Please design the piece that keeps a drive wheel on its shaft. The wheel is keyed to a 20 mm shaft and backs onto a spacer. Your piece closes the outer end.

Datum is the hub's outer face. The hub offers a flat ring there, from its 20 mm bore to 42 mm diameter. The shaft ends 1 mm below that face, with an M6 thread 18 mm deep on its axis. For a tyre change the wheel and everything on it drops through a floor opening whose edge is only 8 mm outboard of the face, so stay inside that, fastener included.

A side blow can pull the wheel outward with 900 N. The wheel turns at up to 150 rpm in both directions, near a dusty floor. We need 400 a year.

The hub, not the shaft, must take the clamp force, and the 1 mm recess of the shaft end allows that with a flat disc. I turn it from free-cutting steel, 34 mm in diameter and 6 mm thick, and zinc plate it.

It bears on a ring from 20 to 34 mm, about 580 mm² after the keyway. An M6 screw tightened to about 9 kN presses there with 16 MPa, and holds ten times the 900 N pull.

The screw is countersunk because of the 8 mm limit: a button head would stand 3.3 mm above the disc, 9.3 mm in all. Sunk flush, the whole stays at 6 mm and passes the floor's edge with 2 mm to spare. The countersink is about 3.4 mm deep, which leaves 2.6 mm of straight hole under it. A 1 mm chamfer breaks the outer rim.

The part in CadQuery (millimetres):

```python
"""Wheel cap. z = 0 is its outer face and z points outboard; the hub's outer face is at z = -6."""

import cadquery as cq

CLEAR = {3: 3.4, 4: 4.5, 5: 5.5, 6: 6.6, 8: 9}  # clearance holes to ISO 273
SUNK_HEAD = 2.24  # head of an ISO 10642 screw, in diameters
HUB_CAP = (34, 6)

cap = (
    cq.Workplane("XY")
    .circle(HUB_CAP[0] / 2)
    .extrude(-HUB_CAP[1])
    .faces(">Z")
    .edges()
    .chamfer(1)
    .faces(">Z")
    .workplane(origin=(0, 0, 0))
    .cskHole(CLEAR[6], SUNK_HEAD * 6, 90)
)

result = cap
```
